The brush deck of a ride-on floor scrubber trails behind two pairs of links. This part carries the front ends of one pair below the frame.

- Frame: a steel box rail 60 mm high with a flat outer face. Its lower edge is the datum.
- Pivots: two, on one vertical line, 75 and 140 mm below the datum. Each is a shoulder screw with an M10 thread 16 mm long. Its 12 mm shoulder seats on the part's outer face, and a thin nut 5 mm high locks it behind.
- The links swing outside the part, so that face stays flat.
- A bumper bracket stands 33 mm ahead of the pivot line. Behind the line there is room.
- Load: if the deck catches a threshold squarely, 800 N pulls backward at floor level, 325 mm below the datum.
- Splashed with water and detergent.
- 600 a year.

The pull acts far below the pivots, so they see a couple: 800 × 250 / 65 = 3,080 N on the lower one and 2,280 N the other way on the upper one.

A flat plate of S235 does this, laser-cut, tapped M10, welded to the rail and coated. The screw sets its thickness: 10 mm of plate and 5 mm of nut use 15 of the 16 mm of thread.

The plate is 44 mm wide at the foot and widens to 82 mm at the top. All the widening goes rearward, because the bumper bracket is in front; there the edge stays 22 mm from the pivot line. At the upper hole the bending moment is 800 × 250 = 200 N m on about 6,000 mm³, or 33 MPa. The top overlaps the rail by 40 mm, which leaves length for welds down both sides.

The model, in build123d:

```python
"""Link hanger, seen from the side: x runs rearward and y runs up from the floor, so the rail's lower edge, the brief's datum, lies at y = 325."""

import math
from build123d import *

RAIL = (40, 60, 3)
RAIL_LOW = 325
RAIL_TOP = RAIL_LOW + RAIL[1]
LUG_T = 10
LINK_Y = 218
LINK_Z = (185, 250)


def sin(angle):
    return math.sin(math.radians(angle))


def tan(angle):
    return math.tan(math.radians(angle))


def outline(points, radius=0):
    """A flat face through (x, y) or (x, y, radius) corners."""
    corners, runs = [Vector(p[0], p[1]) for p in points], []
    for k, corner in enumerate(corners):
        r = points[k][2] if len(points[k]) > 2 else radius
        a, b = ((corners[n % len(corners)] - corner).normalized() for n in (k - 1, k + 1))
        half = a.get_angle(b) / 2
        runs.append([corner + a * (r / tan(half)), corner + (a + b).normalized() * (r / sin(half) - r), corner + b * (r / tan(half))] if r else [corner])
    edges = []
    for run, following in zip(runs, runs[1:] + runs[:1]):
        edges += [Edge.make_three_point_arc(*run)] if len(run) > 1 else []
        edges += [Edge.make_line(run[-1], following[0])] if (run[-1] - following[0]).length > 1e-6 else []
    face = Face(Wire(edges))
    return face if face.normal_at().Z > 0 else outline(points[::-1], radius)


def circles(d, points):
    """Holes in the sketch being drawn."""
    with Locations(*(tuple(p)[:2] for p in points)):
        Circle(d / 2, mode=Mode.SUBTRACT)


with BuildPart() as hanger:
    with BuildSketch():
        add(outline([(LINK_Y - 22, LINK_Z[0] - 22, 20), (LINK_Y + 22, LINK_Z[0] - 22, 20), (LINK_Y + 60, RAIL_TOP - 20), (LINK_Y - 22, RAIL_TOP - 20)], 5))
        circles(10, [(LINK_Y, z) for z in LINK_Z])
    extrude(amount=LUG_T)

result = hanger.part
```
